A robot's forearm rolls about its own length. The hub joins the turning output of the roll reducer to the forearm casting and seals the cable tube. Zero is the output's face; distances run toward the forearm.

- Output: 97 mm in diameter, twelve M5 threads on a 72 mm circle. The fixed reducer housing ends at −3 mm. The hollow input shaft, 44 mm outside, spins inside the output and ends at 1 mm.
- Forearm: flange 150 mm in diameter, its face at 12 mm; 110 H7 bore 4 mm deep; eight holes for M6 on a 132 mm circle, screws reaching 11 mm past the joint; a 6 mm dowel hole on the same circle.
- A fixed steel tube, 35 mm outside, ends at 11.5 mm. Grease must not pass along it. Seal: 35 × 47 × 7 mm.
- A 6 mm gauge key enters the rim radially, 90° clockwise from the dowel seen from the forearm.
- Bending in an end-stop crash: about 2,900 N m.
- 800 a year.

Both screw circles fit on one disc, so the hub is turned from 6061-T6, which keeps weight off the elbow.

On the reducer side a 97 mm recess, 2 mm deep, centres the disc on the output and leaves 1 mm to the fixed housing. On the other side a 109.9 mm spigot, 3 mm high, enters the forearm's bore. It is hollowed to 86 mm, so the M5 heads sit inside it on 12 mm of metal.

In a crash the clamped disc tilts about its middle. The farthest M5 then sees 2,900,000 × 36/7,776 = 13.4 kN. About a fifth of that, 2.7 kN, adds to the tightening force; the rest, 10.7 kN, unloads the joint. So the screws are of class 12.9 and tightened to 11 kN, with about 9.5 N m, which keeps the joint shut at every screw. But 13.7 kN on 33 mm² is 415 MPa under the head, and the alloy yields at about 275: as drawn, the heads sink in. A ring of quenched and tempered steel, 60 mm inside, 84 mm outside and 2 mm thick, must go under them. It spreads the load to about 68 mm² a screw, 200 MPa, and screws 20 mm long still reach 6 mm into the output.

A 47 mm seat holds the lip seal against a 38 mm shoulder. The outer flange is 14 mm thick and tapped right through for eight M6. A reamed hole takes the dowel, and a 6 mm notch in the rim the gauge key. All holes are made in one set-up, so the notch stays true to the dowel.

The model, in build123d:

```python
"""Forearm hub. z runs toward the forearm from the hub's end on the reducer side; the output's face, the brief's zero, lies at z = 2."""

import math
from typing import NamedTuple
from build123d import *

PITCH = {3: 0.5, 4: 0.7, 5: 0.8, 6: 1, 8: 1.25, 10: 1.5, 12: 1.75, 16: 2}
CLEAR = {3: 3.4, 4: 4.5, 5: 5.5, 6: 6.6, 8: 9, 10: 11, 12: 13.5, 16: 18}
SINK = {5: 10, 6: 11, 8: 15, 10: 19, 16: 32}  # counterbores and spot faces
DOWEL = (6, 14)
SLOT_PLAY, SLOT_RUN = 0.06, 0.6  # a dowel's slot is so much wider than the dowel, and so much longer than wide
STOCK = 3
BREAK = 0.4  # chamfer of turned edges
PLAY = 0.04
WIDE_PLAY = 0.06  # more in pilots that are too wide for the boring head
DRILL_POINT, JIG_POINT = 140, 118
NOTCH_W = 6  # of the zeroing gauge's key
SEAL_CONE = 25  # ISO 6194: slope of the lead-in on a shaft that enters a lip seal


def on_x(x, y=0, z=0, way=1):
    return Plane((x, y, z), x_dir=(0, 1, 0), z_dir=(way, 0, 0))


def on_y(y, x=0, z=0, way=1):
    return Plane((x, y, z), x_dir=(1, 0, 0), z_dir=(0, way, 0))


def on_z(z, x=0, y=0, way=1):
    return Plane((x, y, z), x_dir=(1, 0, 0), z_dir=(0, 0, way))


def polar(r, angle, x=0, y=0):
    return x + r * math.cos(math.radians(angle)), y + r * math.sin(math.radians(angle))


def circle_of(n, d, start=0):
    return tuple(polar(d / 2, start + 360 * k / n) for k in range(n))


def spun(profile, at=Plane.XY):
    """A body of revolution from corners (r, z), or (r, z, radius) where they are rounded."""
    with BuildSketch(Plane.XZ) as half:
        with BuildLine():
            Polyline(*[p[:2] for p in profile], close=True)
        make_face()
        for r, z, *radius in profile:
            if radius:
                fillet(half.vertices().sort_by_distance((r, z, 0))[0], radius[0])
    return at.location * Solid.revolve(half.sketch.face(), 360, Axis.Z)


def rod(d, low, high, at=Plane.XY):
    return Solid.make_cylinder(d / 2, high - low, at.offset(low))


def pad(w, h, r, low, high, at=Plane.XY, draft=0, crown=0):
    """A rectangle with corners of radius r, raised from low to high with draft; crown rounds its top edge."""
    with BuildPart() as raised:
        with BuildSketch(Plane.XY.offset(low)):
            SlotOverall(w, h) if 2 * r == h else RectangleRounded(w, h, r) if r else Rectangle(w, h)
        extrude(amount=high - low, taper=draft)
        if crown:
            fillet(raised.edges().group_by(Axis.Z)[-1], crown)
    return at.location * raised.part.solid()


class Notch(NamedTuple):
    """A slot for the zeroing gauge in the edge of a face, which lies at radius r and an angle."""
    at: Plane
    r: float
    angle: float
    depth: float = 8

    @property
    def mouth(self):
        return Plane(self.at.location * Rot(0, 0, self.angle) * Pos(self.r, 0))

    def solids(self):
        return [pad(3 * NOTCH_W, NOTCH_W, NOTCH_W / 2, -self.depth, STOCK, Plane(self.mouth.location * Pos(NOTCH_W / 2, 0)))]


class Holes(NamedTuple):
    """Holes of one kind: drill, tap or ream down to depth, or sink, a counterbore that rises by depth."""
    at: Plane
    points: tuple
    d: float
    depth: float
    kind: str = "drill"
    fine: float = 0  # pitch, if not coarse
    beyond: float = 0  # drilled on by so much
    point: int = DRILL_POINT

    @property
    def pitch(self):
        return self.fine or PITCH[self.d]

    @property
    def drill(self):
        return round(self.d - self.pitch, 1) if self.kind == "tap" else self.d - 0.2 * (self.kind == "ream")

    @property
    def drilled(self):
        return self.depth + self.beyond + (1.5 * self.pitch + 0.3 if self.kind == "tap" else 1 if self.kind == "ream" else 0)

    @property
    def tip(self):
        return self.drilled + self.drill / 2 / math.tan(math.radians(self.point / 2))

    def solids(self):
        r, core = self.d / 2, self.drill / 2
        if self.kind == "ream" and self.point == JIG_POINT:  # in a jig the reamer runs to the hole's end
            return [self.at.location * Pos(x, y) * spun([(0, 0.01), (r, 0.01), (r, -self.drilled), (core, -self.drilled), (0, -self.tip)]) for x, y in self.points]
        step = [(r, -self.depth), (core, -self.depth)] if core < r else []
        one = rod(self.d, 0, self.depth) if self.kind == "sink" else spun([(0, 0.01), (r, 0.01), *step, (core, -self.drilled), (0, -self.tip)])
        return [self.at.location * Pos(x, y) * one for x, y in self.points]

    def places(self, link, lift=0):
        return [link * self.at.location * Pos(x, y, lift) for x, y in self.points]


class Screws(NamedTuple):
    """A set of screws. The plane lies at the mouth of their threads; the heads bear at grip above it."""
    at: Plane
    points: tuple
    m: int
    length: int
    grip: float
    head: str = "ISO4762"

    @property
    def depth(self):
        return self.length - self.grip + 1.5 * PITCH[self.m] + 0.2

    def on(self, plane):
        return self._replace(at=Plane(plane.location * self.at.location))

    def within(self, plane):
        return self._replace(at=Plane(plane.location.inverse() * self.at.location))

    def tapped(self, through=0):
        return Holes(self.at, self.points, self.m, through + 2 * PITCH[self.m] + 0.1 if through else self.depth, "tap")

    def clear(self, from_below=False, more=0.5):
        if from_below:
            return Holes(Plane(self.at.origin, self.at.x_dir, -self.at.z_dir), tuple((x, -y) for x, y in self.points), CLEAR[self.m], self.grip + more)
        return Holes(self.at.offset(self.grip), self.points, CLEAR[self.m], self.grip + more)

    def sunk(self, height, sizes=SINK):
        return Holes(self.at.offset(self.grip), self.points, sizes[self.m], height, "sink")

    def places(self, link):
        return [link * self.at.location * Pos(x, y, self.grip) for x, y in self.points]

    def solids(self):
        """Plain threads, as a bought part is drawn."""
        return [rod(self.m, -self.depth, 0.01, Plane(self.at.location * Pos(x, y))) for x, y in self.points]

    def threads(self):
        spot = lambda x, y, z: [round(v, 3) for v in self.at.from_local_coords((x, y, z))]
        return [{"male": False, "d": self.m, "pitch": PITCH[self.m], "from": spot(x, y, 0), "to": spot(x, y, -self.depth)} for x, y in self.points]


class Slots(NamedTuple):
    """Seats for dowels that only clock a piece. Each points at the place where the piece is centred, and has finished flanks."""
    at: Plane
    points: tuple
    width: float
    depth: float
    centre: tuple = (0, 0)

    @property
    def mouths(self):
        return [Plane(self.at.location * Pos(x, y) * Rot(0, 0, math.degrees(math.atan2(y - self.centre[1], x - self.centre[0])))) for x, y in self.points]

    def solids(self):
        return [pad(self.width + SLOT_RUN, self.width, self.width / 2, -self.depth, 0.01, mouth) for mouth in self.mouths]


class Dowels(NamedTuple):
    """Dowels that stand half in each of two pieces which meet on the plane."""
    at: Plane
    points: tuple
    size: tuple = DOWEL

    def on(self, plane):
        return self._replace(at=Plane(plane.location * self.at.location))

    def below(self):
        return Holes(self.at, self.points, self.size[0], self.size[1] / 2 + 0.5, "ream")

    def turned_over(self):
        return Dowels(Plane(self.at.origin, self.at.x_dir, -self.at.z_dir), tuple((x, -y) for x, y in self.points), self.size)

    def above(self):
        return self.turned_over().below()

    def slots(self):
        """Their seats in the piece below, where a pilot centres it."""
        return Slots(self.at, self.points, self.size[0] + SLOT_PLAY, self.below().depth)

    def hole_and_slot(self, **sizes):
        """The seats of a pair in the piece below: a reamed hole centres it, and a slot clocks it."""
        first, second = self.points
        return {"Dowel hole": self.below()._replace(points=(first,), **sizes), "Dowel slot": self.slots()._replace(points=(second,), centre=first, **sizes)}

    def places(self, link):
        return self.below().places(link, -self.size[1] / 2)


class Turned(NamedTuple):
    """A turned piece along z from 0: steps (diameter, up to z) outside and inside, with broken edges."""
    outside: tuple
    inside: tuple = ()
    cone: tuple = ()  # lead-in for a lip seal: z and diameter of its small end
    flare: float = 0  # radius of the bore's mouth at z = 0

    @property
    def length(self):
        return self.outside[-1][1]

    def contour(self, inner=False):
        steps, way = (self.inside, -1) if inner else (self.outside, 1)
        points, z = [], 0

        def edge(d, face, toward):
            if not inner and self.cone and face == self.cone[0]:
                return [(self.cone[1] / 2, face), (d / 2, face + toward * (d - self.cone[1]) / 2 / math.tan(math.radians(SEAL_CONE)))]
            size = self.flare if inner and self.flare and not face else BREAK
            return [(d / 2 - way * size, face), (d / 2, face + toward * size)]
        for k, (d, to) in enumerate(steps):
            proud = [not 0 <= n < len(steps) or way * (d - steps[n][0]) > 3 * BREAK for n in (k - 1, k + 1)]
            points += edge(d, z, 1) if proud[0] else [(d / 2, z)]
            points += edge(d, to, -1)[::-1] if proud[1] else [(d / 2, to)]
            z = to
        return points

    def solid(self):
        bore = self.contour(True)
        if self.flare:
            bore[:2] = [(bore[1][0], 0, self.flare)]
        return spun(self.contour() + (bore[::-1] or [(0, self.length), (0, 0)]))


def cut(*features):
    """Takes features out of the piece being built."""
    for feature in features:
        add(feature.solids(), mode=Mode.SUBTRACT, clean=False)


J2_FORWARD, J2_HEIGHT = 150, 465
UPPER_ARM_L, FOREARM_L, WRIST_L = 770, 805, 95


def on_j2(x, way=1):
    return on_x(x, J2_FORWARD, J2_HEIGHT, way)


class Cycloidal(NamedTuple):
    name: str
    body: int
    flange: int
    faces: tuple  # the two faces of the case's flange
    length: int
    carrier: int
    bore: int
    hub: int  # diameter of the input gear's journal
    case_set: tuple  # screws: count, thread, length, circle
    carrier_set: tuple  # count, thread, length, circle, grip
    face_ring: int  # bore of the O-ring in the output face
    grams: tuple  # case, carrier, input gear, one main bearing

    @property
    def case_screws(self):
        n, m, length, d = self.case_set
        return Screws(on_z(self.faces[1], way=-1), circle_of(n, d, 180 / n), m, length, self.faces[1] - self.faces[0])

    @property
    def carrier_screws(self):
        n, m, length, d, grip = self.carrier_set
        return Screws(on_z(0, way=-1), circle_of(n, d, 180 / n), m, length, grip)

    @property
    def dowel(self):
        return Dowels(on_z(0), circle_of(1, self.carrier_set[3]))

    @property
    def bearings(self):
        return CASE_GAP + 5, self.length - 4 - MAIN_BEARING_W


CASE_GAP = 5
MAIN_BEARING_W = 11
ARM_WEB = 14
CARRIER_RING_T = 6
J2_REDUCER = Cycloidal("two-stage cycloidal reducer, 131 to 1, 1225 N m, with main bearings and seal",
                       178, 212, (24, 46), 80, 140, 30, 42, (16, 8, 35, 196), (12, 10, 35, 110, ARM_WEB + CARRIER_RING_T), 80, (5400, 7300, 500, 350))
J3_REDUCER = Cycloidal("hollow two-stage cycloidal reducer, 43 to 1, 412 N m, with main bearings and seal",
                       160, 190, (18, 36), 58, 126, 39, 48, (12, 8, 35, 175), (9, 10, 35, 100, ARM_WEB + CARRIER_RING_T), 70, (3500, 4300, 350, 320))
BASE_TOP_D = 282
BASE_H = 208
SKIRT_D = 300
SKIRT_LOW = 213
BARREL_D = 244
J2_SEAT = on_j2(94, -1)
BARREL_FACE = J2_SEAT.origin.X - J2_REDUCER.faces[1]
HUB_D = 236
HUB_LEFT = 51
HEAD_D = 214
HEAD_LEFT = 76
J3_CARRIER = on_y(108, UPPER_ARM_L, way=-1)
J3_SEAT = on_x(J3_CARRIER.origin.Y, way=-1)
ELBOW_FACE = J3_SEAT.origin.X - J3_REDUCER.faces[1]
TUBE_SEAL = (35, 47, 7)
J4_SEAT = on_y(212)
J4_OUTPUT = (97, 25)
J4_OUTPUT_SCREWS = Screws(on_z(J4_OUTPUT[1]), circle_of(12, 72), 5, 20, 12)
GEAR_CASE_D, GEAR_CASE_END = 162, 233
ROOT_D = 150
ROOT_PILOT = 110
ROOT_AT = 249
FOREARM_HUB = Turned(((ROOT_D, 14), (ROOT_PILOT - PLAY - WIDE_PLAY, 17)), ((J4_OUTPUT[0], 2), (TUBE_SEAL[1], 11), (TUBE_SEAL[0] + 3, 14), (86, 17)))
FOREARM_HUB_AT = on_y(ROOT_AT - 14)
ROOT_SCREWS = Screws(on_y(ROOT_AT), circle_of(8, 132, 22.5), 6, 35, 24)
ROOT_DOWEL = Dowels(on_y(ROOT_AT), circle_of(1, 132))
FORK_R = 57
FORK_GAP = 48
WAVE_FLANGE = 93
WAVE_FACES = (26, 33)
WAVE_OUTPUT = 56
WAVE_RECESS = 2
WAVE_HOLES = circle_of(6, 82, 30)
FLANGE_T = 15
J6_SEAT = on_z(FLANGE_T - WRIST_L)
WRIST_R = 48
WRIST_SIDE = 47
J6_UNIT_SCREWS = Screws(on_z(J6_SEAT.origin.Z + WAVE_FACES[1], way=-1), WAVE_HOLES, 5, 14, WAVE_FACES[1] - WAVE_FACES[0])
TOOL_FLANGE = Turned(((76, FLANGE_T + WAVE_RECESS),), ((40, 11), (12, FLANGE_T), (WAVE_OUTPUT, FLANGE_T + WAVE_RECESS)))  # ISO 9409-1-63-4-M6
ZERO_NOTCHES = {
    "J1": (Notch(on_z(BASE_H), BASE_TOP_D / 2, 0), Notch(on_z(SKIRT_LOW + 2, way=-1), SKIRT_D / 2, 0)),
    "J2": (Notch(on_j2(BARREL_FACE), BARREL_D / 2 - 3, 0), Notch(on_y(HUB_LEFT, way=-1), HUB_D / 2, 90)),
    "J3": (Notch(on_y(HEAD_LEFT, UPPER_ARM_L, way=-1), HEAD_D / 2, -90), Notch(on_x(ELBOW_FACE), HEAD_D / 2, 180)),
    "J4": (Notch(on_y(GEAR_CASE_END), GEAR_CASE_D / 2 - 4, -90), Notch(on_z(FOREARM_HUB.outside[0][1]), ROOT_D / 2, -90, 14.5)),
    "J5": (Notch(on_z(FORK_R + 2, 0, FOREARM_L), -FORK_GAP - 4, 0), Notch(on_x(-WRIST_SIDE, way=-1), WRIST_R, -90)),
    "J6": (Notch(J6_UNIT_SCREWS.at, WAVE_FLANGE / 2, -60), Notch(on_z(TOOL_FLANGE.length), TOOL_FLANGE.outside[0][0] / 2, 60))}


def turned(profile, *features, key=None):
    with BuildPart() as piece:
        add(profile.solid())
        if key:
            add(key.way(profile.length), mode=Mode.SUBTRACT)
        cut(*features)
    return piece.part


FOREARM_HUB_CUTS = {"Output screws": J4_OUTPUT_SCREWS.on(J4_SEAT).within(FOREARM_HUB_AT).clear(), "Forearm screws": ROOT_SCREWS.within(FOREARM_HUB_AT).tapped(through=14),
                    "Forearm dowel": ROOT_DOWEL._replace(at=ROOT_SCREWS.within(FOREARM_HUB_AT).at).below(), "Zero notch": ZERO_NOTCHES["J4"][1]}

result = turned(FOREARM_HUB, *FOREARM_HUB_CUTS.values())
```
